We need the fixed half of a hatch hinge for an outdoor station, 120 a year. All sizes are from the hinge axis.

It bolts to the front of an upright plate whose face is 14.2 behind the axis. Two M4 screws come through from behind, 6 above the axis and 18 apart, and stand 6 out of the plate. A hardened pin of 5.97 runs through this part and on into the moving half, which starts 1.1 beside it and is 13.8 wide. The pin must not turn loose here; the moving half has the bushes.

A seal runs along the plate from 14 above the axis. The hatch's near edge swings round the front at a radius of 14, through 90°. If the actuator stalls, this hinge takes 460 N across the pin, at the middle of the moving half. Rain and road salt reach it.

The pin hangs out to one side, so the bore's length matters most. At 30 mm wide, the load's centre is 23 mm from the knuckle's own: 460 N x 23 mm = 10.6 N·m, which the bore's ends take as about 530 N each over a 20 mm arm, besides the load itself. That is mild for 6061 on a 6 mm pin.

I mill it from 6061, ream the bore to 6 H7, tumble and anodise it. The reamed bore keeps the pin from wobbling; the shape is a plain profile with holes from two sides.

The top stays 11 mm above the axis, 3 mm under the seal. The front corners are rounded to 6 and 9 mm, which keeps the nose within 12 mm of the axis and clear of the hatch's edge.

The two M4 threads are 8 mm deep for the 6 mm of screw. They sit above the bore and stop short of it.

CAD program (build123d, mm):

```python
"""Hinge knuckle."""

from functools import cache
from build123d import *

OUT = (1, 0, 0)
LEFT = (0, 1, 0)
SIDES = (1, -1)
HINGE_X = 24
HINGE_Z = 18
PORTAL_X = 3.8
PORTAL_T = 6
KNUCKLE_W = 30
KNUCKLE_SCREWS = 9
KNUCKLE_SCREW_Z = 24


def boss(d, points, way, length, mode=Mode.ADD):
    with Locations(*[Location(Plane(p, z_dir=way)) for p in points]):
        Cylinder(d / 2, length, align=(Align.CENTER, Align.CENTER, Align.MIN), mode=mode)


def drill(d, points, way, depth):
    boss(d, points, way, depth, Mode.SUBTRACT)


def blind(d, points, way, depth):
    """A hole to be tapped, with the tap drill's run-out beyond the thread."""
    pitch = {3: 0.5, 4: 0.7, 5: 0.8}[d]
    drill(d, points, way, depth)
    drill(d - pitch, points, way, depth + 2 * pitch)


def rounded(points):
    """A face through corners (x, y) or (x, y, radius)."""
    with BuildSketch(mode=Mode.PRIVATE) as face:
        turn = sum(a[0] * b[1] - b[0] * a[1] for a, b in zip(points, points[1:] + points[:1]))
        Polygon(*[p[:2] for p in (points if turn > 0 else points[::-1])], align=None)
        for p in points:
            if len(p) > 2:
                fillet(face.vertices().sort_by_distance((*p[:2], 0))[0], p[2])
    return face.sketch


@cache
def make_hinge_knuckle():
    """About the hinge's axis."""
    back = PORTAL_X + PORTAL_T - HINGE_X
    with BuildPart() as knuckle:
        with BuildSketch(Plane.XZ):
            add(rounded([(back, -7), (7, -7, 6), (7, 11, 9), (back, 11)]))
        extrude(amount=KNUCKLE_W / 2, both=True)
        drill(6, [(0, -KNUCKLE_W / 2, 0)], LEFT, KNUCKLE_W)  # H7
        blind(4, [(back, s * KNUCKLE_SCREWS, KNUCKLE_SCREW_Z - HINGE_Z) for s in SIDES], OUT, 8)
    return knuckle.part


result = make_hinge_knuckle()
```
